Design the body of a track unit for a window cleaning robot. x runs along the track, y off the glass, z outward from the robot's middle.

- Belt loop: 92 x 40 mm, 16 mm wide, centred on z = 94. Axles at x = ±26.1, y = 20.
- Drive axle (+x): bronze bush 5 x 8 x 5 mm. Idler: pin 5 x 32 mm.
- Gear pin: 3 x 22 mm at (14.5, 24.8).
- Gears: on the gear pin a worm wheel 26.4 mm across, z = 64.5 to 69.5, and a pinion up to z = 77.5; on the drive axle a gear 17.9 mm across, z = 70.3 to 77.5; on the motor's axis a worm 8.4 mm across, its thread at x = 8.2 to 19.7.
- Motor: 24.2 mm across, flats 18.3 mm apart facing ±z, x = -2.1 to -32.6; round bosses on its ends, 6.2 mm at the shaft and 10 mm at the tail. Worm bearing: 7 x 3 mm, x = 22 to 25. Both on the axis y = 41, z = 67.
- A gear cover closes the unit at z = 67, a lid at z = 104.1.
- Chassis bosses: tops at y = 24, x = ±54; screws at z = 89 and 99, a 2.1 mm peg at z = 94.
- Load: the glass pushes the unit away with 24 N; 0.5 N m at the drive axle.
- Keep lint from the greased gears.
- 120,000 a year.

Lint comes in with the belt, so belt and gears need separate rooms. One middle wall, 1.8 mm thick, has the belt's bay on its outer side and the gear and motor rooms on its inner side. The mould parts at that wall. PC-ABS gives the toughness for a pressed bush, pressed pins and tapping screws.

The bush's seat is 7.98 mm, and only 3 mm of its length is without draft. Sintered bushes are made 0.02 to 0.04 mm over their nominal outside, so the grip is 0.04 to 0.06 mm and stretches the boss by 0.5 to 0.75 %. The gear pin's seat is 2.97 mm, without draft over 3 mm, and the idler pin's 4.96 mm over 4 mm; both are stretched by about 1 %. PC-ABS yields only at some 4 %, but under lasting strain the wrong oil or grease can crack it, so the bush's oil and the gears' grease must be kinds that suit it. Even so, that is too much strain to leave in it for good, and it isn't needed. The presses only have to last the assembly: afterwards the shaft's shoulder, the lid and the cover keep bush and pins in. So the seats must be opened to 8 mm for the bush, 2.99 mm for the gear pin and 4.98 mm for the idler pin, which still grip but bring the stretch down to about 0.5 %.

The motor and bearing lie half in this piece, in round seats at the joint face; two ribs touch the motor's flat, so it can't turn.

The feet rest on the chassis bosses, and the 24 N pulls on four screws, 6 N each on average. The middle wall runs out into a gusset above each foot. The holes at the idler's end are slots, 0.6 mm longer, so the peg at the drive end locates the unit. A slide forms the holes of each foot.

The part in build123d (millimetres):

```python
"""Track housing. A middle wall with the belt's bay on its outer side, and the gear and motor rooms on its inner side."""

import math
from build123d import *

WALL, THIN, RIB, DRAFT = 1.8, 1.5, 1.2, 0.5
BOSS_D = 6
PILOT_D = 2.3
CLEAR_D = 3.2
LEAD_IN = 0.4  # chamfer at the mouths of seats and bores
FRAME_X = 54
AXLE_H = 20
TRACK_Y = 94
BELT_BACK = 2.5
LAND_R = AXLE_H - BELT_BACK
WHEEL_TEETH = 30
RUN_TEETH = 14
CORD_T = 0.4
BELT_PITCH = 2 * math.pi * (LAND_R + CORD_T / 2) / WHEEL_TEETH
BELT_X, TAKE_UP = RUN_TEETH * BELT_PITCH / 2, 0.16  # each axle stands out by TAKE_UP: that takes up the play and stretches the belt by 0.13 %, about 10 N
WHEEL_X = BELT_X + TAKE_UP
BAY_HALF, BAY_LOW, BAY_TOP, BAY_IN, BAY_OUT = 48.5, 10.5, 43.5, 83.8, 104.1
BAY_SCREWS = [(0, 30), (-44.6, 39.6), (44.6, 39.6)]
FOOT_H, FOOT_T, FOOT_SPOTS, FOOT_PEG_D = 24, 2.2, (89, 99), 2.2  # a peg between the screws of each foot locates it
FOOT_SLOT = 0.6  # the holes of the foot at the idler's end are so much longer along the track
WORM_M, WORM_D, WORM_WHEEL_TEETH = 0.6, 7.2, 42
SPUR_M = 0.7
PINION_TEETH = 12
GEAR_TEETH = 24
MESH_ANGLE, SPLIT = 157.5, 67  # from the output shaft to the worm wheel; where housing and cover meet
LAY_X = WHEEL_X + SPUR_M * (PINION_TEETH + GEAR_TEETH) / 2 * math.cos(math.radians(MESH_ANGLE))
LAY_H = AXLE_H + SPUR_M * (PINION_TEETH + GEAR_TEETH) / 2 * math.sin(math.radians(MESH_ANGLE))
WORM_H = LAY_H + (WORM_M * WORM_WHEEL_TEETH + WORM_D) / 2
WORM_WHEEL_W = 5
PINION_W = 8
GEAR_END = SPLIT + WORM_WHEEL_W / 2 + PINION_W
WORM_START, WORM_THREAD = 0.2, 11.5
WORM_HUB = (7, 4.4)
WORM_NECK = (5, 3.6)
WORM_COLLAR = (4.2, 2.3)
BEARING = (3, 7, 3)
BEARING_SHOULDER_D = 5.9
BEARING_X = WORM_START + WORM_HUB[1] + WORM_NECK[1] + WORM_THREAD + WORM_COLLAR[1]
GEARBOX = [(-0.4, 10.5), (35.5, 10.5), (35.5, 28), (21, 37), (21, 46.5), (-0.4, 46.5)]
GEARBOX_SCREWS = [(31, 39.5), (-12, 21), (6, 50)]
MOTOR_X, MOTOR_D, MOTOR_FLATS, MOTOR_L, MOTOR_NOSE, MOTOR_TAIL = -2.1, 24.2, 18.3, 30.5, 6.2, 10  # FK-280 can
BUSH, SEAT_GRIP = (5, 8, 5), 3  # bore, outside, length to ISO 2795; the parallel part of its seat, and of the gear pin's, in the housing
BUSH_IN = BAY_IN + 0.2
LAY_PIN, LAY_PIN_END, IDLER_PIN, IDLER_PIN_START = (3, 22), 82.7, (5, 32), 76.5


def level(z):
    return Plane.XY.offset(z)


def discs(spots, d):
    with BuildSketch() as sketch:
        with Locations(*spots):
            Circle(d / 2)
    return sketch.sketch


def rounded(w, h, r, at=(0, 0)):
    with BuildSketch() as sketch:
        with Locations(at):
            RectangleRounded(w, h, r)
    return sketch.sketch


def strips(*spans):
    """Rectangles, each from (x0, y0) to (x1, y1), as one sketch."""
    with BuildSketch() as sketch:
        for x0, y0, x1, y1 in spans:
            with Locations(((x0 + x1) / 2, (y0 + y1) / 2)):
                Rectangle(abs(x1 - x0), abs(y1 - y0))
    return sketch.sketch


def grow(sketch, z0, z1, draft=DRAFT, mode=Mode.ADD):
    """Extrudes a sketch from z0, where it has its size, to z1; it narrows on the way."""
    extrude(Pos(0, 0, z0) * sketch, amount=abs(z1 - z0), dir=(0, 0, z1 - z0), taper=draft, mode=mode)


def sink(sketch, z0, z1, draft=DRAFT):
    grow(sketch, z0, z1, draft, Mode.SUBTRACT)


def pilots(spots, z0, z1, d=PILOT_D):
    """Cored holes for tapping screws, from their mouths at z0."""
    sink(discs(spots, d + 0.1), z0, z1, 0.6)


def lead_in(spots, d, z, way, size=LEAD_IN):
    """Chamfers the mouths, at z, of bores that run up (way 1) or down (way -1)."""
    sink(discs(spots, d + 2 * size), z, z + way * size, 45)


def prism(sketch, z0, z1, draft=DRAFT):
    with BuildPart() as body:
        grow(sketch, z0, z1, draft)
    return body.part


MID_WALL = BAY_IN - WALL
ALONG_WORM = Plane(origin=(0, WORM_H, SPLIT), x_dir=(0, 1, 0), z_dir=(1, 0, 0)).location  # z along the motor's shaft
FOOT_HOLES = [(s * FRAME_X, z) for s in (-1, 1) for z in FOOT_SPOTS]


def gear_room(margin=0.0):
    with BuildSketch() as sketch:
        Polygon(*GEARBOX, align=None)
        fillet(sketch.vertices().filter_by_position(Axis.Y, 0, 30), 7)
        fillet(sketch.vertices().filter_by_position(Axis.Y, 36, 50), 1.8)
        if margin:
            offset(amount=margin)
    return sketch.sketch


def motor_room(margin=0.0):
    return rounded(MOTOR_L + 0.4 + 2 * margin, MOTOR_D + 0.4 + 2 * margin, 0.3 + margin, (MOTOR_X - MOTOR_L / 2, WORM_H))


def bearing_boss(margin=0.0):
    return rounded(BEARING[2] + 1.7 + 2 * margin, BEARING[1] + 3.6 + 2 * margin, 0.8, (BEARING_X + BEARING[2] / 2 + 0.3, WORM_H))


def gearbox_seats(margin=0.0):
    """Half-round seats in the joint face, for both ends of the motor and for the worm's bearing."""
    seats = ((MOTOR_NOSE + 0.06, MOTOR_X - 1, 1), (MOTOR_TAIL + 0.06, MOTOR_X - MOTOR_L - 3, MOTOR_X - MOTOR_L + 1),
             (BEARING_SHOULDER_D, BEARING_X - 2, BEARING_X + BEARING[2] + 1.6), (BEARING[1], BEARING_X - 0.02, BEARING_X + BEARING[2] + 0.02))
    return [ALONG_WORM * prism(discs([(0, 0)], d + 2 * margin), start, end, 0) for d, start, end in seats]


def bay_outline(low):
    with BuildSketch() as sketch:
        add(strips((-BAY_HALF, low, BAY_HALF, BAY_TOP)))
        fillet(sketch.vertices().group_by(Axis.Y)[-1], 3.9)
    return sketch.sketch


def foot_pins():
    """The holes for screws and peg in the feet, which a slide forms."""
    holes = [(CLEAR_D, x, z) for x, z in FOOT_HOLES] + [(FOOT_PEG_D, s * FRAME_X, TRACK_Y) for s in (-1, 1)]
    pins = []
    for d, x, z in holes:
        with BuildPart() as pin:
            with BuildSketch(Plane((x, FOOT_H - 0.5, z), x_dir=(1, 0, 0), z_dir=(0, 1, 0))):
                if x < 0:
                    SlotOverall(d + FOOT_SLOT, d)
                else:
                    Circle(d / 2)
            extrude(amount=FOOT_T + 4)
        pins.append(pin.part)
    return pins


axles, lay = [(WHEEL_X, AXLE_H), (-WHEEL_X, AXLE_H)], [(LAY_X, LAY_H)]
feet = [(s * (BAY_HALF - 1), FOOT_H, s * (FRAME_X + 4.2), FOOT_H + FOOT_T) for s in (-1, 1)]
with BuildPart() as housing:
    with BuildSketch(level(MID_WALL)):
        add([bay_outline(BAY_LOW), gear_room(THIN), motor_room(THIN), discs(GEARBOX_SCREWS, BOSS_D + 0.6), bearing_boss()])
        for s in (-1, 1):
            Polygon(*[(s * (BAY_HALF - 1), FOOT_H), (s * (FRAME_X + 4.2), FOOT_H), (s * (FRAME_X + 4.2), FOOT_H + FOOT_T), (s * (BAY_HALF - 1), FOOT_H + 13)][::s], align=None)
    extrude(amount=WALL)
    # Belt bay
    grow(bay_outline(BAY_LOW), BAY_IN, BAY_OUT)
    grow(strips(*feet), BAY_IN, BAY_OUT)
    with BuildSketch(mode=Mode.PRIVATE) as bay:
        add(strips((-BAY_HALF + THIN, 0, BAY_HALF - THIN, BAY_TOP - THIN)))
        with Locations(*[(x + math.copysign(3, x), y + 3) for x, y in BAY_SCREWS[1:]]):
            RectangleRounded(BOSS_D + 6, BOSS_D + 6, BOSS_D / 2, mode=Mode.SUBTRACT)
    sink(bay.sketch, BAY_OUT, BAY_IN)
    grow(discs(BAY_SCREWS[:1], BOSS_D - 0.4), BAY_OUT, BAY_IN, -0.7)
    pilots(BAY_SCREWS[:1], BAY_OUT, BAY_IN + 2)
    pilots(BAY_SCREWS[1:], BAY_OUT, BAY_OUT - 9)
    sink(discs(BAY_SCREWS[1:], 4), MID_WALL, BAY_OUT - 10.5, 1)
    add(foot_pins(), mode=Mode.SUBTRACT)
    # Gear and motor rooms
    for outline in (gear_room(THIN), motor_room(THIN)):
        grow(outline, MID_WALL, SPLIT)
    grow(discs(GEARBOX_SCREWS, BOSS_D + 0.2), MID_WALL, SPLIT)
    grow(bearing_boss(), MID_WALL, SPLIT)
    sink(rounded(2.4, 3.6, 0.8, (BEARING_X + BEARING[2] / 2, WORM_H - 1.2)), BAY_IN, SPLIT + BEARING[1] / 2 + THIN)
    for outline in (gear_room(), motor_room()):
        sink(outline, SPLIT, MID_WALL)
    pilots(GEARBOX_SCREWS, SPLIT, SPLIT + 8.5)
    sink(discs(GEARBOX_SCREWS, 3.2), BAY_IN, SPLIT + 10, 1)
    grow(strips(*[(MOTOR_X - x - RIB / 2, WORM_H - MOTOR_D / 2 - 0.6, MOTOR_X - x + RIB / 2, WORM_H + MOTOR_D / 2 + 0.6) for x in (7, MOTOR_L - 7)]), MID_WALL, SPLIT + MOTOR_FLATS / 2)
    add(gearbox_seats(), mode=Mode.SUBTRACT)
    # Seats of the bush and the two pins; where they grip they have no draft, and from there they widen toward the mouth
    grow(discs(axles[:1], BUSH[1] + 3), MID_WALL, GEAR_END + 0.3)
    sink(discs(axles[:1], BUSH[1] - 0.02), BUSH_IN - BUSH[2], BUSH_IN - BUSH[2] + SEAT_GRIP, 0)
    sink(discs(axles[:1], BUSH[1] - 0.02), BUSH_IN - BUSH[2] + SEAT_GRIP, BAY_IN, -0.7)
    lead_in(axles[:1], BUSH[1], BAY_IN, -1)
    sink(discs(axles[:1], BUSH[0] + 0.6), BAY_IN, GEAR_END, 0)
    grow(discs(axles[1:], IDLER_PIN[0] + 3.6), MID_WALL, IDLER_PIN_START - 1.3)
    grow(discs(axles[1:], IDLER_PIN[0] + 3.6), BAY_IN, BUSH_IN, 0)
    sink(discs(axles[1:], IDLER_PIN[0] - 0.04), IDLER_PIN_START, IDLER_PIN_START + 4, 0)
    sink(discs(axles[1:], IDLER_PIN[0] - 0.04), IDLER_PIN_START + 4, BUSH_IN, -0.7)
    lead_in(axles[1:], IDLER_PIN[0], BUSH_IN, -1)
    grow(discs(lay, LAY_PIN[0] + 3.4), MID_WALL, GEAR_END + 0.2)
    sink(discs(lay, LAY_PIN[0] - 0.03), LAY_PIN_END, LAY_PIN_END - SEAT_GRIP, 0)
    sink(discs(lay, LAY_PIN[0] - 0.03), LAY_PIN_END - SEAT_GRIP, GEAR_END, -DRAFT)
    lead_in(lay, LAY_PIN[0] - 0.03, GEAR_END + 0.2, 1)

result = housing.part
```
